Joins a small gearhead to the worm shaft that swings a prosthetic thumb.

Requirements:
- Both shafts are 2 mm in diameter with a flat 0.7 mm from the axis, in line and end to end with 0.05 mm between them.
- Usable length is 2.1 mm on the worm, up to a shoulder of 3 mm diameter, and 2.3 mm on the gearhead.
- The worm's shoulder stands only 0.2 mm out of its bronze bush, and the part must not rub on that bush.
- It turns in a 7 mm bore.
- Torque up to 0.17 N m, both ways.
- The gearhead must pull out of the joint for repair, while the part stays on the worm.
- 200 a year.

With barely 2 mm of each shaft to hold, there is no length for set screws or a flexible element. A plain sleeve with a D-shaped bore drives both shafts by their flats.

It is 4.4 mm long, the sum of the two usable lengths. Pushed against the worm's shoulder, it stays 0.2 mm clear of the bush. The bore is 2.04 mm with its flat at 0.72 mm: loose enough to slide on by hand, and to take retaining compound on the worm's side. The gearhead's side is left dry, so it pulls apart.

The outside is 4.2 mm, well clear of the 7 mm bore. At 0.17 N m the wall sees about 12 MPa of shear. The flats are pressed much harder: on the gearhead's dry side, half of the flat, 0.71 by 2.25 mm, carries about 360 N, which is 220 MPa on average and twice that at its edge. The edge beds in slightly even in cold-drawn bar with a yield strength of 400 MPa; annealed bar, at about 240 MPa, is too soft.

Cold-drawn stainless steel 303 is turned and drilled, then the D shape is broached right through, so both shafts find the same angle.

CAD program (CadQuery, mm):

```python
"""Coupling."""

import math

import cadquery as cq

JOURNAL_PROUD = 0.2  # the worm's shoulder stands that far out of its bush, so that the bonded coupling cannot pinch it
SHOULDER_D = 4.2  # the coupling's outside; the worm's shoulder that it meets is 3
BEVEL_LONG = 2.3
SHAFT_D, SHAFT_FLAT = 2, 0.7
D_BORE = (SHAFT_D + 0.04, SHAFT_FLAT + 0.02)  # with room for retaining compound
SWING_STUB = BEVEL_LONG - JOURNAL_PROUD
COUPLING_LONG = SWING_STUB + BEVEL_LONG


def sleeve(outside, length, edge=0.2):
    """A round bar with chamfered outer edges."""
    return cq.Workplane("XY").circle(outside / 2).extrude(length).edges("%CIRCLE").chamfer(edge)


def flatted(d, flat, length):
    """A shaft with one flat, that far from its axis."""
    r = d / 2
    y = math.sqrt(r**2 - flat**2)
    return cq.Workplane("XY").moveTo(flat, y).threePointArc((-r, 0), (flat, -y)).close().extrude(length)


result = sleeve(SHOULDER_D, COUPLING_LONG).cut(flatted(*D_BORE, COUPLING_LONG))
```
